A delivery robot's cabinet stands above its base with an open slot between them, through which a lidar looks out. Four of these parts carry the cabinet across the slot.
- Below is a 3 mm steel deck; above, 76 mm higher, is the underside of a 3 mm steel floor. Each has a 6.6 mm hole for M6 on the part's axis.
- Each part bears up to 310 N down, 90 N up and 35 N sideways.
- The lidar's axis lies 22 mm ahead of the front pair's axes. Nothing may reach into the half circle ahead of it.
- A moulded tray under the floor has a 42 mm hole round each part, and may sit 1 mm off centre.
- The parts can be seen from outside.
- Yearly need: 2,000.

Strength is not the question at 310 N; stiffness at the ends is. The part is held by one M6 screw at each end in 3 mm sheet, and a thin post would rock on that sheet when someone pushes the robot's head. So I make the end faces as wide as the neighbours allow: 40 mm. That just passes the tray's hole when the tray sits 1 mm off, and stays 2 mm behind the lidar's axis.

It is turned from 6061-T6 bar, 76 mm long, faced at both ends so that all four are equal and the cabinet stands level. Each end has a blind M6 thread 16 mm deep. An M6 × 16 screw through 3 mm of sheet uses 13 mm of it.

The bar stays solid, since boring it out would cost more than the metal saves. Edges are chamfered 0.5 mm, and the post is anodised because it is seen.

CAD program (CadQuery, mm):

```python
"""Slot post."""

from math import radians, tan
import cadquery as cq

PLATE_T = 3
DECK_Z = 143
DECK_TOP = DECK_Z + PLATE_T
SLOT_POST_D = 40
FLOOR_TOP = 225
PITCH = {3: 0.5, 4: 0.7, 5: 0.8, 6: 1}
END_THREAD, END_DRILL = 16, 21  # depths of the M6 thread and of its tap drill in each end


def tapped(size, thread, drill):
    """A blind tapped hole: the thread, and the tap drill beyond it."""
    r = size / 2
    drill_r = (size - PITCH[size]) / 2
    tip = drill_r / tan(radians(59))
    return (
        cq.Workplane("XZ")
        .polyline([(0, 0), (r, 0), (r, thread), (drill_r, thread), (drill_r, drill), (0, drill + tip)])
        .close()
        .revolve(360, (0, 0), (0, 1))
    )


d = SLOT_POST_D
length = FLOOR_TOP - PLATE_T - DECK_TOP
thread = END_THREAD
drill = END_DRILL

hole = tapped(6, thread, drill)

result = (
    cq.Workplane("XY")
    .circle(d / 2)
    .extrude(length)
    .edges("%CIRCLE")
    .chamfer(0.5)
    .cut(hole)
    .cut(hole.mirror("XY", (0, 0, length / 2)))
)
```
